In a driverless vehicle, small worm gearmotors lower the tow pins and lift the wheels. Each does so by half a turn of this crank, whose roller pushes the load.

- Gearmotor shaft: 12 mm, with a 4 mm key whose top is 7.5 mm from the axis. The shaft reaches 12 mm into the crank. Torque up to 15 N m.
- Roller: on an M8 threaded stud 11 mm long. It must move its load 50 mm after 2 mm of free travel.
- Two inductive switches with 8 mm faces look at the crank's back, 39 mm from the axis, in line with both dead centres. They must see steel 1 mm away.
- A fixed foot lies 48 mm below the shaft.
- One design for both jobs; 960 a year.

Half a turn moves the roller by twice the throw, so 50 + 2 mm of travel gives a throw of 26 mm. At 15 N m the roller then pushes with 15 / 0.026 = 580 N.

The key sets the thickness. Taken at the shaft's surface, the torque puts 2.5 kN on its side, which stands 1.5 mm out of the shaft. The set screw's hole breaks 3 mm out of the keyway's 12 mm long sides. Over the 9 mm left that is 185 MPa, which mild steel S235 still bears, as it yields at 235 MPa. The same 12 mm takes the whole M8 stud.

A 30 mm hub tapers to an 18 mm tip, and a flag 10 mm wide runs on to 44 mm from the axis. It covers the switches' faces and clears the foot, so no separate target is needed.

The outline is laser cut, the bore reamed and the keyway broached. An M5 set screw on the key keeps the crank from sliding off.

The part in CadQuery (millimetres):

```python
"""Crank."""

import math
import cadquery as cq

SLAB = 12
PIN_STROKE = 50
ROLLER_FREE = 2
THROW = (PIN_STROKE + ROLLER_FREE) / 2
WORM_SHAFT = 12
CRANK_HUB = 30
CRANK_TIP = 18
CRANK_FLAG = (10, 44)
CRANK_KEY = 4
KEYWAY = 7.8

keyed = True

lean = math.acos((CRANK_HUB - CRANK_TIP) / 2 / THROW)
hub, tip = [(-x - d / 2 * math.cos(lean), -d / 2 * math.sin(lean)) for x, d in ((0, CRANK_HUB), (THROW, CRANK_TIP))]

flag = (
    cq.Workplane("XY")
    .center(-(CRANK_FLAG[1] + THROW) / 2, 0)
    .rect(CRANK_FLAG[1] - THROW, CRANK_FLAG[0])
    .extrude(SLAB)
    .edges("|Z and <X")
    .fillet(2)
)

crank = (
    cq.Workplane("XY")
    .moveTo(*hub)
    .threePointArc((CRANK_HUB / 2, 0), (hub[0], -hub[1]))
    .lineTo(tip[0], -tip[1])
    .threePointArc((-THROW - CRANK_TIP / 2, 0), tip)
    .close()
    .extrude(SLAB)
    .union(flag)
)

crank = (
    crank.faces(">Z")
    .workplane(origin=(0, 0, SLAB))
    .hole(WORM_SHAFT)
    .pushPoints([(-THROW, 0)])
    .hole(8)
)

# set screw, on the key
crank = crank.cut(cq.Workplane("YZ", origin=(0, 0, SLAB / 2)).circle(5 / 2).extrude(CRANK_HUB))

if keyed:
    crank = crank.cut(cq.Workplane("XY").center(KEYWAY / 2, 0).rect(KEYWAY, CRANK_KEY).extrude(SLAB))

result = crank
```
